- Front or back wall of a small walking figure; one piece serves both places. It shuts in an upright gearmotor and carries head and arms.
- Datum: crank axis height on the centreline; y sideways, z up, in mm.
- Two motor plates at y ±10.8 each bring upright tabs, 8.5 × 2.5, at z −1 and 18.
- Two head walls at y ±13.75 each bring an upright tab, 9 × 2.5, at z 58.5.
- The arms lie against its sides at y ±25.75; each has an upright slot, 8.4 × 2.4, at z 33.
- The head top's underside is at z 68.5, with a slot 10.9 × 2.4 on the centreline.
- The motor to be hidden is 18.8 wide.
- Below z 11 the legs swing through this plate's plane, at 21 or more from the centreline.
- Load: 25 N down from the head.
- Joined by hand, without glue. Indoors. 40,000 a year.

The plate is a flat silhouette that locks to seven neighbours, so I laser-cut it from 2.5 mm plywood.

- **Slots:** each is 0.1 mm shorter and narrower than its tab, so the tab grips without glue.
- **Own tabs:** one on each shoulder, 8.5 mm, and one on the crown, 11 mm. Two L-shaped slits, 0.2 mm wide and running 2.3 mm into the plate, make springs of each tab's flanks.
- **Belly:** 31 mm wide, which leaves 3.5 mm of wood outside the motor plates' slots and over 5 mm to the swinging legs.
- **Shoulders:** 51.5 mm wide, to meet the arms' inner faces.
- **Neck:** 21 mm, just enough to cover the 18.8 mm motor. It is the weakest section, yet 25 N over 21 × 2.5 mm is only 0.5 MPa.
- **Head:** 36 mm wide, which leaves 3 mm of wood outside the head walls' slots.

The outline is symmetrical, so neither plate can be fitted the wrong way round.

CAD program (CadQuery, mm):

```python
"""Body plate, drawn flat: x is sideways (y on the figure), and y is up from the crank axis (z on the figure)."""

import cadquery as cq

PLY = 2.5
PLY_MEASURED = 2.5  # 2.3 to 2.7, entered for each batch of sheet; it sets the slots' width and nothing else
TAB_GRIP = 0.1  # a tab is this much longer and thicker than its slot
SLOT_W = PLY_MEASURED - TAB_GRIP
SLIT = 0.2
SLIT_DEPTH = 2.3  # into the plate, from the tab's root
SLIT_PITCH = 0.45  # between a tab's two slits, as a share of its length
CORNER_R = 1.5
TAB = 8.5
CHEEK_TAB = 9
CROWN_TAB = 11
GEARBOX_T = 18.8
MOTOR_PLAY = 0.3  # the plates shut the TT gearmotor in, and take its torque
MOTOR_ROOM = GEARBOX_T + MOTOR_PLAY  # between the motor plates
BELLY_W = 31
BELLY_BOTTOM = -10.4
BELLY_TABS = (-1, 18)
SHOULDER_W = 51.5
SHOULDER_H = 19
SHOULDER_Z = 33
NECK_W = 21
JAW_Z = 47.5
JAW_RISE = 1.5
JAW_R = 2.5
HEAD_W = 36
HEAD_TOP = 68.5
CHEEK_H = 20
CHEEK_Y = 13.75
SHOULDER_LOW = SHOULDER_Z - SHOULDER_H / 2
SHOULDER_TOP = SHOULDER_Z + SHOULDER_H / 2
CHEEK_Z = HEAD_TOP - CHEEK_H / 2
MOTOR_PLATE_Y = (MOTOR_ROOM + PLY) / 2


def symmetric(*corners):
    """The plate whose right half has these corners, from the bottom up."""
    points = [*corners, *[(-x, y) for x, y in reversed(corners)]]
    return cq.Workplane("XY").polyline(points).close().extrude(PLY / 2, both=True)


def tab(length):
    """A tab that stands along +y on an edge through the origin."""
    return cq.Workplane("XY").box(length, PLY, PLY, centered=(True, False, True))


def slits(length):
    """Two L-shaped cuts that make springs of a tab's flanks."""
    inner = SLIT_PITCH * length / 2 - SLIT / 2
    outer = inner + (1 - SLIT_PITCH) * length / 2
    return (
        cq.Workplane("XY")
        .polyline([
            (inner, -SLIT_DEPTH), (outer, -SLIT_DEPTH), (outer, SLIT - SLIT_DEPTH),
            (inner + SLIT, SLIT - SLIT_DEPTH), (inner + SLIT, PLY), (inner, PLY),
        ])
        .close()
        .extrude(PLY, both=True)
        .mirror("YZ", union=True)
    )


def both_edges(width, heights):
    """Places for slots along the right and left edge of a plate."""
    return [(side * width / 2, height) for side in (1, -1) for height in heights]


# The back plate is the same as the front one
plate = symmetric((BELLY_W / 2, BELLY_BOTTOM), (BELLY_W / 2, SHOULDER_LOW), (SHOULDER_W / 2, SHOULDER_LOW),
                  (SHOULDER_W / 2, SHOULDER_TOP), (NECK_W / 2, SHOULDER_TOP), (NECK_W / 2, JAW_Z),
                  (HEAD_W / 2, JAW_Z + JAW_RISE), (HEAD_W / 2, HEAD_TOP))
plate = plate.edges("|Z").edges("<Y").fillet(CORNER_R)
plate = plate.edges("|Z").filter(lambda e: abs(e.Center().y - JAW_Z - JAW_RISE) < 0.01).fillet(JAW_R)

for length, x, y, angle in (
    (TAB, SHOULDER_W / 2, SHOULDER_Z, -90),
    (TAB, -SHOULDER_W / 2, SHOULDER_Z, 90),
    (CROWN_TAB, 0, HEAD_TOP, 0),
):
    plate = plate.union(tab(length).rotate((0, 0, 0), (0, 0, 1), angle).translate((x, y, 0)))
    plate = plate.cut(slits(length).rotate((0, 0, 0), (0, 0, 1), angle).translate((x, y, 0)))

# Each slot is a little smaller than the tab that it grips
motor_slots = (
    cq.Workplane("XY")
    .pushPoints(both_edges(2 * MOTOR_PLATE_Y, BELLY_TABS))
    .rect(SLOT_W, TAB - TAB_GRIP)
    .extrude(PLY, both=True)
)
cheek_slots = (
    cq.Workplane("XY")
    .pushPoints(both_edges(2 * CHEEK_Y, [CHEEK_Z]))
    .rect(SLOT_W, CHEEK_TAB - TAB_GRIP)
    .extrude(PLY, both=True)
)

result = plate.cut(motor_slots).cut(cheek_slots)
```
